A robotic pool cleaner sucks dirt through a slot in its flat underside, which travels 14 mm above the pool floor. This part keeps the suction down at the floor.

- Datum: the slot's centre, on the underside. The slot is 120 mm across the direction of travel and 24 mm along it.
- Fixing points: four bosses flush with the underside, 78 mm to each side and 21 mm ahead and behind, with 3.1 mm pilots for 3.9 mm screws.
- Free underside: 130 mm to each side, 40 mm ahead and behind. Two hollow towers open in it with 14 mm holes, 110 mm to each side and 20 mm behind; the part may cover them.
- Flow through the slot: about 7 m³/h.
- Leaves must still get in. Drain covers and steps in the tiles pass below in both directions and mustn't stop the machine.
- Chlorinated water and sun; 60,000 a year.

The 14 mm gap is too open. Round an area of 184 x 59 mm, 7 m³/h would enter at only 0.3 m/s. Blades that reach down 8 mm leave 6 mm, and the water runs at about 0.6 m/s, while leaves still pass.

The blades must yield to a drain cover, so they are moulded in TPE. Each long side is split into ten blades of 22 mm with 1.6 mm slits, so that an obstacle folds only those it meets. They are 0.8 mm thick at the root and thin toward the tip, which helps them bend and leave the mould. At 1.6 mm they would be too stiff: to fold six of them would take about 9 N, while under water only 15 N presses the machine onto its tracks, 6 N of weight and 9 N from its jet. At a friction of 0.5 that grips with 7.5 N, and in reverse, against the jet's 3.5 N, only 4 N is left. The force falls with the cube of the thickness, so at 0.8 mm it is about 1.1 N for six blades and 1.9 N for a whole side.

One blade closes each end. These two lie along the travel, so with square corners a step of 8 mm would meet them edge-on, 2 mm above their tips, and they couldn't fold. They would also prop the long sides' blades, which stand only 3.1 mm away. So both lower corners of each end blade slope at 30° to the floor, from the frame down to the tip, which takes 10.4 mm off its tip at each end. A long side's blade that folds over the step swings in by about 4.5 mm, and at that height the slope leaves it 10 mm. The step then runs up the slope and lays the end blade over sideways. At 0.7 mm, its thickness near the root, that takes a lift of about π² x 6 x 0.89 / (4 x 6²) = 0.4 N in TPE of 6 MPa, and on this slope, at a friction of 0.5, a push of about 0.6 N. Both ends and a whole side take 2 x 0.6 + 1.9 = 3.1 N, within the 4 N.

A 2 mm frame of 240 x 62 mm carries them. Its opening clears the slot by 4 mm all round, which keeps its edge out of the flow. Four 4.4 mm holes take the screws. In TPE the frame would be too soft between them: along each long side a strip of 15 x 2 mm spans 156 mm. To fold six blades on it takes about 1.1 N, and in TPE of 6 MPa that would bow it sideways by 1.1 x 156³ / (384 x 6 x 562) = 3.2 mm in bending alone, even if the screws held its ends rigidly, which leaves too little of the 4 mm to the slot. So the frame is of UV-stabilised PP (1300 MPa), which bows by less than 0.02 mm. The blades are moulded onto it in a TPE grade that bonds to PP. A groove 1 mm deep in the frame's underside joins all their roots, so that the TPE reaches every blade.

The part in CadQuery (millimetres):

```python
"""Skirt. Slit blades that hang under z = 0 round the intake and keep the suction at the floor."""

import math
import cadquery as cq

SIDES = (1, -1)
CLEAR = 4.4
FLOOR_Z = 14
THROAT_HALF = 60
THROAT_WIDTH = 24
SKIRT_GAP, SKIRT_SCREWS = 6, [(s * 78, t * 21) for s in SIDES for t in SIDES]


def fin(length, width, root, tip, draft):
    """A rib centred on the z axis, length by width at its root and narrowing by draft to its tip."""
    inset = 2 * (root - tip) * math.tan(math.radians(draft))
    return (
        cq.Workplane("XY", origin=(0, 0, tip))
        .rect(length - inset, width - inset)
        .workplane(offset=root - tip)
        .rect(length, width)
        .loft()
    )


# the frame, of PP; the TPE blades are moulded onto it, from a groove 1 deep that joins their roots
throat = (
    cq.Workplane("XY")
    .rect(2 * THROAT_HALF + 8, THROAT_WIDTH + 8)
    .extrude(-2)
    .edges("|Z")
    .fillet(5)
)
skirt = (
    cq.Workplane("XY")
    .rect(240, 62)
    .extrude(-2)
    .edges("|Z")
    .fillet(3)
    .cut(throat)
    .pushPoints(SKIRT_SCREWS)
    .circle(CLEAR / 2)
    .cutBlind(-2)
)

blade = fin(22, 0.8, -1, SKIRT_GAP - FLOOR_Z, 1.5).val()
blades = cq.Workplane("XY").rarray(23.6, 59, 10, 2).eachpoint(lambda loc: blade.moved(loc))
skirt = skirt.union(blades)

# at 30 degrees, so that a step lays the end blades over
slopes = (
    cq.Workplane("YZ", origin=(90, 0, 0))
    .polyline([(-29.46, 0), (29.46, 0), (13.88, -9), (-13.88, -9)])
    .close()
    .extrude(4)
)
end_blade = fin(0.8, 52, -1, SKIRT_GAP - FLOOR_Z, 1.5).translate((92, 0, 0)).intersect(slopes)
skirt = skirt.union(end_blade).union(end_blade.mirror("YZ"))

result = skirt
```
